This is the light cover at the front right corner of a mobile robot. It must glow evenly and close a window in the plastic shell.

Heights are from the floor, distances from the corner's upright axis, and angles from straight ahead toward the right side.

- The shell's outside radius is 171.1 mm at 255 mm height. The wall is 3.5 mm thick, leans in by 1° and is straight up to 287 mm.
- Seen along 39°, the window is 186 x 19 mm, centred at 255 mm, with 6 mm corners.
- M3 screws pass square through the wall at 8° and 30°, at heights of 228 and 282 mm.
- The part carries a flat LED board square to 39°, whose outer face is 119.6 mm from the axis. Its two screw holes are at 270 mm height, 48 mm either side of the middle. LEDs are 18 mm apart.
- 200 a year.

The cover has to follow a curved, leaning wall, fill the window flush and hold a board. One moulding in opal polycarbonate does all three, though 200 a year is few for a mould.

The face enters the window with 0.4 mm of play at its ends and 0.7 mm above and below its middle, where the draft has narrowed it more. Behind the shell a 3 mm flange, 196 mm wide and 67 mm high, takes the screws. The face is cored out to 3.8 mm, so it is not a thick block on the flange.

Two posts, about 38 mm long, carry the board. They keep the LEDs more than 20 mm from the face, further than their 18 mm spacing, so the dots blend. Pilot holes of 2.5 mm take tapping screws.

Everything draws along 39° with 0.6° of draft. The M3 holes lie up to 31° off that line and are drilled afterwards. The screw columns at 8° and 30° are both toward the front; with these alone, the far end would rely on the flange's stiffness. That is too little: flange and face together have about 690 mm⁴, and over the 40° of arc beyond 30° a 10 N push of a finger would bend the end in by about 3 mm, nearly the wall's thickness. So the cover has a third column at 70°, with M3 holes at heights of 228 and 282 mm. The same push midway between 30° and 70°, a span of 117 mm, bends it in by about 0.2 mm. The shell's designer is asked for two 3.8 mm holes to match, square through the wall at 70° and the same heights.

The part in build123d (millimetres):

```python
"""Front right lens."""

import math
from build123d import *

BOTH = (-1, 1)  # right and left, or rear and front
UP = (0, 0, 1)
ON_FLOOR = (Align.CENTER, Align.CENTER, Align.MIN)
CLEAR = {3: 3.4, 4: 4.5, 5: 5.5, 6: 6.6, 8: 9}  # clearance holes, ISO 273 medium
SHELL_L, SHELL_W, CORNER_R = 772, 536, 175  # at the skirt's edge
SKIRT_Z = 34
WALL = 3.5
DRAFT = 1  # the walls lean in to leave the forming tool
CORE_X, CORE_Y = SHELL_L / 2 - CORNER_R, SHELL_W / 2 - CORNER_R  # centres of the corners
LIGHT_Z, LIGHT_H, LIGHT_HALF, LIGHT_WAY = 255, 19, 93, 39  # the window is cut square to LIGHT_WAY
LEG_W, LEG_Z, LEG_SCREW_Z = 19, 148, 195
LENS_T, LENS_PLAY, LENS_ROOT, LENS_DRAFT, LENS_FLANGE = 3, 0.2, 120, 0.6, (220, 287)
REAR_LENS_SCREWS = [(29, 282), (57, 282), (29, 226), (57, 226), (2, LEG_SCREW_Z), (18, LEG_SCREW_Z)]  # angle, height
FRONT_LENS_SCREWS = [(30, 282), (8, 282), (30, 228), (8, 228), (70, 282), (70, 228)]  # the pair at 70 holds the far end
LED_BOARD_OUT = 118
LED_POST_U = 48
LED_POST_Z = 270
LEG_BOARD_U = 73
LEG_BOARD_Z = 192
LEG_BOARD_HOLES = [(11, -30), (11, 30)]
BOARD_T = 1.6
LED_POST_PILOT = 2.5  # for a 2.9 tapping screw in polycarbonate


def wall_r(z):
    """Outside radius of the shell's corners at a height."""
    return CORNER_R - (z - SKIRT_Z) * math.tan(math.radians(DRAFT))


def on_wall(x, y, angle, z, out=0.0):
    """A place on the shell's wall, reached from (x, y) along a compass angle; z is the wall's normal, x runs level."""
    c, s, lean = math.cos(math.radians(angle)), math.sin(math.radians(angle)), math.radians(DRAFT)
    normal = Vector(c * math.cos(lean), s * math.cos(lean), math.sin(lean))
    return Plane(Vector(x + wall_r(z) * c, y + wall_r(z) * s, z) + normal * out, (-s, c, 0), normal).location


def compass(sx, sy, angle):
    """The compass angle of a direction in one of the four corners."""
    return math.degrees(math.atan2(sy * math.sin(math.radians(angle)), sx * math.cos(math.radians(angle))))


def on_corner(sx, sy, angle, z, out=0.0):
    return on_wall(sx * CORE_X, sy * CORE_Y, compass(sx, sy, angle), z, out)


def rounded(points):
    """A face through corners (x, y) or (x, y, radius)."""
    turn = sum(a[0] * b[1] - b[0] * a[1] for a, b in zip(points, [*points[1:], points[0]]))
    with BuildSketch() as shape:
        Polygon(*[p[:2] for p in (points if turn > 0 else points[::-1])], align=None)
        for x, y, *radius in points:
            if radius and radius[0]:
                fillet(shape.vertices().sort_by_distance((x, y, 0))[0], radius[0])
    return shape.sketch


def light_outline(leg, less=0.0):
    """A corner window, drawn against the height; the leg drops at its -x end."""
    half, top, low, r = LIGHT_HALF - less, LIGHT_Z + LIGHT_H / 2 - less, LIGHT_Z - LIGHT_H / 2 + less, 8 - less
    if not leg:
        return rounded([(half, low, r - 2), (half, top, r - 2), (-half, top, r - 2), (-half, low, r - 2)])
    inner, foot = LEG_W - LIGHT_HALF - less, LEG_Z + less
    return rounded([(half, low, r), (half, top, r), (-half, top, 4.5 - less), (-half, foot, r), (inner, foot, r), (inner, low, 12 + less)])


def light_plane(sx, sy, out=0.0):
    """The upright plane through a corner's centre that faces along the light's way."""
    a = math.radians(compass(sx, sy, LIGHT_WAY))
    return Plane((sx * CORE_X + out * math.cos(a), sy * CORE_Y + out * math.sin(a), 0), (-math.sin(a), math.cos(a), 0), (math.cos(a), math.sin(a), 0))


def handed(outline, sx, sy):
    return outline if sx * sy > 0 else outline.mirror(Plane.YZ)


def light_window(sx, sy, less=0.0):
    return handed(light_outline(sx < 0, less), sx, sy)


def lens_screws(sx, sy, out=0.0):
    return [on_corner(sx, sy, a, z, out) for a, z in (REAR_LENS_SCREWS if sx < 0 else FRONT_LENS_SCREWS)]


def corner_band(outer, inner, z0, z1, start, end):
    """A strip that follows a corner's wall between two depths under the outer face. y is up, and the angles turn from z toward x."""
    section = rounded([(wall_r(z0) - inner, z0), (wall_r(z0) - outer, z0), (wall_r(z1) - outer, z1), (wall_r(z1) - inner, z1)])
    with BuildPart() as band:
        revolve(Rot(0, min(start, end), 0) * Plane.ZY.location * section, Axis.Y, abs(end - start))
    return band.part


LENS_SEAT = WALL + 0.05
LENS_BACK = LENS_SEAT + LENS_T


def lens_holes(sx, sy):
    return [light_plane(sx, sy).location.inverse() * place for place in lens_screws(sx, sy)]


def flange_outline(leg):
    half, (low, top) = LIGHT_HALF + 5, LENS_FLANGE
    inner, foot, tab = LEG_W - LIGHT_HALF + 22, LEG_Z - 8, half + 9
    rest = [(-half, LEG_SCREW_Z + 9, 2), (-tab, LEG_SCREW_Z + 9, 4), (-tab, LEG_SCREW_Z - 9, 4), (-half, LEG_SCREW_Z - 9, 2), (-half, foot, 6), (inner, foot, 6), (inner, low, 6)]
    return rounded([(half, low, 6), (half, top, 6), (-half, top, 6), *(rest if leg else [(-half, low, 6)])])


def lens_moulding(sx, sy):
    """A light's opal diffuser: its face fills the window and its flange lies behind the shell. The origin is the corner's centre, and z faces out."""
    def layer(outline, outer, inner, draft):
        with BuildPart() as strip:
            extrude(Pos(0, 0, LENS_ROOT) * outline, CORNER_R - LENS_ROOT, dir=UP, taper=draft)
            add(corner_band(outer, inner, LEG_Z - 15, LENS_FLANGE[1] + 5, -50, 50), mode=Mode.INTERSECT)
        return strip.part

    posts, foot = [(side * LED_POST_U, LED_POST_Z) for side in BOTH], LED_BOARD_OUT + BOARD_T
    posts += [(sx * sy * (u - LEG_BOARD_U), LEG_BOARD_Z + z) for u, z in LEG_BOARD_HOLES if sx < 0]
    with BuildPart() as part:
        add(layer(handed(flange_outline(sx < 0), sx, sy), LENS_SEAT, LENS_BACK, -LENS_DRAFT))
        add(layer(light_window(sx, sy, LENS_PLAY), 0, WALL + 1, LENS_DRAFT))
        add(layer(light_window(sx, sy, LENS_PLAY + LENS_T), LENS_SEAT + 0.25, LENS_BACK + 1, LENS_DRAFT), mode=Mode.SUBTRACT)  # cored out
        for u, z in posts:  # for the LED boards
            with Locations((u, z, foot)):
                Cone(2.8, 3.2, math.sqrt((wall_r(z) - WALL - 1.6) ** 2 - u**2) - foot, align=ON_FLOOR)
                Cone(LED_POST_PILOT / 2 + 0.05, LED_POST_PILOT / 2 - 0.05, 10, align=ON_FLOOR, mode=Mode.SUBTRACT)
    return part.part


sx = 1
sy = -1

with BuildPart() as part:
    add(lens_moulding(sx, sy))
    with Locations(*lens_holes(sx, sy)):
        Hole(CLEAR[3] / 2, LENS_BACK + 1)

result = part.part
```
